- Bridge of a soldering robot; two heads run along its front. 200 a year.
- Datum: mid-span, mid-height, columns' front faces; y rearward.
- Columns: tops at z -47, x ±460 to ±490, 80 deep. M6 at x ±473, y 35 and 66; 4 mm dowels at x ±465.5, y 35; cables at x ±469, y 50.5.
- Two rails, 15 x 950 mm, z ±28, on plane y 13; M3 at 40 pitch, about every second hole used.
- Belt motors at x ±434, 56 mm square and long, on 70 x 78 x 6 mm plates with M4 at ±15, ±34. Pulleys, 23 mm, face forward. Idlers: M5, x ±44.
- Centre stop: M4, x 0, z ±10. End plates cover x ±480.
- Home switches on top: M3, x ±407.2, y 31 and 39. Cable tray behind: M3, x ±120 and ±360, z 35.
- Each head weighs 88 N loaded and pulls 120 N. Sag below 0.05 mm.

Sag decides the section. A closed box 94 mm high has a second moment of about 1.96 million mm⁴. Both heads at mid-span then bend it 176 x 950³ / (48 x 69,000 x 1.96 million) = 0.02 mm.

The section is constant and 960 mm long, so I extrude it in 6063. The die puts metal where it is needed: a 10 mm front web under the rails for their threads, 4 mm top and bottom walls, a 3 mm back, and thick corners for the end plates' screws.

An extruded face is not straight enough for rails. Each gets a milled seat and a 1 mm shoulder to lie against, cut in one set-up so that they are parallel.

The motors go in through windows in the back, 82 x 79 mm. These lie close to the columns, where bending is small. Holes of 11 mm in the top let a key reach the column screws inside the box.

CAD program (CadQuery, mm):

```python
"""Beam. x and z are the brief's; y is the brief's plus 485, so the columns' front faces lie at COLUMN_Y."""

import cadquery as cq

PITCH = {3: 0.5, 4: 0.7, 5: 0.8, 6: 1, 8: 1.25}  # ISO 261 coarse threads
TAP_DRILL = {3: 2.5, 4: 3.3, 5: 4.2, 6: 5, 8: 6.8}
CLEAR = {3: 3.4, 4: 4.5, 5: 5.5, 6: 6.6, 8: 9}  # ISO 273 medium
DOWEL_SLIP = 4.05


def grid(xs, ys):
    return [(x, y) for x in xs for y in ys]


def pair(half, middle=0):
    return middle - half, middle + half


HALF = 460
PULLEY_SLOT = (31, 25)
MOUNT_SLOTS = grid(pair(15), pair(34))
GUIDES = {9: (6.5, 20, 3.5, 10, 2, 20, 28.9, 10, 15, 3), 12: (8, 25, 4.5, 13, 3, 27, 34.7, 15, 20, 3.5), 15: (10, 40, 4.5, 16, 4, 32, 42.1, 20, 25, 4)}
SENSOR_HOLES = grid([7.2], pair(4))
RAIL_EDGE = (2.5, 1)  # width and height of the milled shoulder that each rail lies against
COLUMN_Y = 485
COLUMN_D = 80
COLUMN_PORTS = (520, 551)
COLUMN_PORT_X = 13
CABLE_WAY = (535.5, 65)
CABLE_HOLE = 18
BEAM_DOWEL_X = 5.5
BEAM_H = 94
BEAM_HALF = 480
BEAM_BACK = COLUMN_Y + COLUMN_D
BEAM_LIP, BEAM_SEAT, BEAM_FLOOR, BEAM_ROOM, BEAM_WALL, BEAM_CHANNEL = 484, 498, 502, 508, 4, 19.5
BEAM_BEAD, BEAM_WINDOW, BEAM_PORTS = (8, 7.5), (435, 82, 79), [(503, 40), (561, 43.2)]
X_ENDS = (85, 400)
X_MOTOR = 434
X_CENTRES = 390
X_RAIL = 28
X_RAIL_L = 950
POST_SCREW = 10
X_SENSOR_Y = 520
TRAY_SCREWS = (-360, -120, 120, 360)


def holes(plane, origin, spots, d, depth):
    """Cutters for holes that run from the plane along its normal, or against it if depth is negative."""
    return cq.Workplane(plane, origin=origin).pushPoints(spots).circle(d / 2).extrude(depth)


def rail_holes(size, length, every=1):
    count = int((length - 10) // GUIDES[size][1]) + 1
    return [(k - (count - 1) / 2) * GUIDES[size][1] for k in range(count) if min(k, count - 1 - k) % every == 0]


X_RAIL_SCREWS = grid(rail_holes(15, X_RAIL_L, 2), pair(X_RAIL))
X_SEAT_EDGE, BEAM_PAD = X_RAIL + 15 / 2, BEAM_SEAT - RAIL_EDGE[1]


def beam_profile():
    """As extruded, with a pad for each rail."""
    h, room, pad = BEAM_H / 2, BEAM_H / 2 - BEAM_WALL, X_SEAT_EDGE + RAIL_EDGE[0]
    rim = [(BEAM_FLOOR, BEAM_CHANNEL), (BEAM_PAD, BEAM_CHANNEL), (BEAM_PAD, pad), (BEAM_SEAT, pad), (BEAM_SEAT, h - 2.5), (BEAM_LIP, h - 2.5), (BEAM_LIP, h), (BEAM_BACK, h)]
    void = [(BEAM_ROOM, room), (BEAM_BACK - BEAM_BEAD[0], room), (BEAM_BACK - BEAM_BEAD[0], h - BEAM_BEAD[1]), (BEAM_BACK - 3, h - BEAM_BEAD[1])]
    rim, void = ([*half, *((y, -z) for y, z in half[::-1])] for half in (rim, void))
    return (
        cq.Workplane("YZ", origin=(-BEAM_HALF, 0, 0))
        .polyline(rim).close()
        .polyline(void).close()
        .extrude(2 * BEAM_HALF)
        .edges("|X and >Y").fillet(2)
    )


X_MOUNT_SCREWS = [(x + a, z) for x in pair(X_MOTOR) for a, z in MOUNT_SLOTS]
X_SENSOR_SCREWS = [(side * (X_ENDS[1 - 1] + x), X_SENSOR_Y + y) for side in (-1, 1) for x, y in SENSOR_HOLES] if False else [(side * (X_ENDS[1] + x), X_SENSOR_Y + y) for side in (-1, 1) for x, y in SENSOR_HOLES]
COLUMN_SCREWS = grid(pair(HALF + COLUMN_PORT_X), COLUMN_PORTS)
TRAY_SCREW_Z, BEAM_RISERS, KEY_HOLE = BEAM_H / 2 - 12, grid(pair(HALF + 9), CABLE_WAY[:1]), 11

web = BEAM_ROOM - BEAM_FLOOR
top, bottom = (0, 0, BEAM_H / 2), (0, 0, -BEAM_H / 2)
floor, back = (0, BEAM_FLOOR, 0), (0, BEAM_BACK, 0)

# seats and shoulders for the rails
seats = cq.Workplane("XZ", origin=(0, BEAM_SEAT, 0)).rect(2 * BEAM_HALF, 2 * X_SEAT_EDGE).extrude(RAIL_EDGE[1])
pulley_slots = cq.Workplane("XZ", origin=floor).pushPoints(grid(pair(X_MOTOR), [0])).slot2D(*PULLEY_SLOT).extrude(-web)
# the motors go in here
windows = (
    cq.Workplane("XZ", origin=back)
    .pushPoints(grid(pair(BEAM_WINDOW[0]), [0]))
    .rect(*BEAM_WINDOW[1:])
    .extrude(3)
    .edges("|Y").fillet(5.5)
)

beam = (
    beam_profile()
    .cut(seats)
    .cut(pulley_slots)
    .cut(windows)
    .cut(holes("XZ", (0, BEAM_SEAT, 0), X_RAIL_SCREWS, 3, BEAM_SEAT - BEAM_ROOM))
    .cut(holes("XZ", (0, BEAM_PAD, 0), X_MOUNT_SCREWS, 4, BEAM_PAD - BEAM_ROOM))
    .cut(holes("XZ", floor, grid(pair(X_MOTOR - X_CENTRES), [0]), 5, -web))
    .cut(holes("XZ", floor, grid([0], pair(POST_SCREW)), 4, -web))
    .cut(holes("XY", top, COLUMN_SCREWS, KEY_HOLE, -BEAM_WALL))
    .cut(holes("XY", bottom, COLUMN_SCREWS, CLEAR[6], BEAM_WALL))
    .cut(holes("XY", bottom, grid(pair(HALF + BEAM_DOWEL_X), COLUMN_PORTS[:1]), DOWEL_SLIP, BEAM_WALL))
    .cut(holes("XY", bottom, BEAM_RISERS, CABLE_HOLE, BEAM_WALL))
    .cut(holes("XY", top, X_SENSOR_SCREWS, 3, -BEAM_WALL))
    .cut(holes("XZ", back, grid(TRAY_SCREWS, [TRAY_SCREW_Z]), 3, 3))
)
end_taps = [(y, a) for y, z in BEAM_PORTS for a in pair(z)]
for side in (-1, 1):
    end = (side * BEAM_HALF, 0, 0)
    beam = beam.cut(holes("YZ", end, end_taps, 4, -side * 8))
    beam = beam.cut(holes("YZ", end, end_taps, TAP_DRILL[4], -side * (8 + 3 * PITCH[4])))

result = beam
```
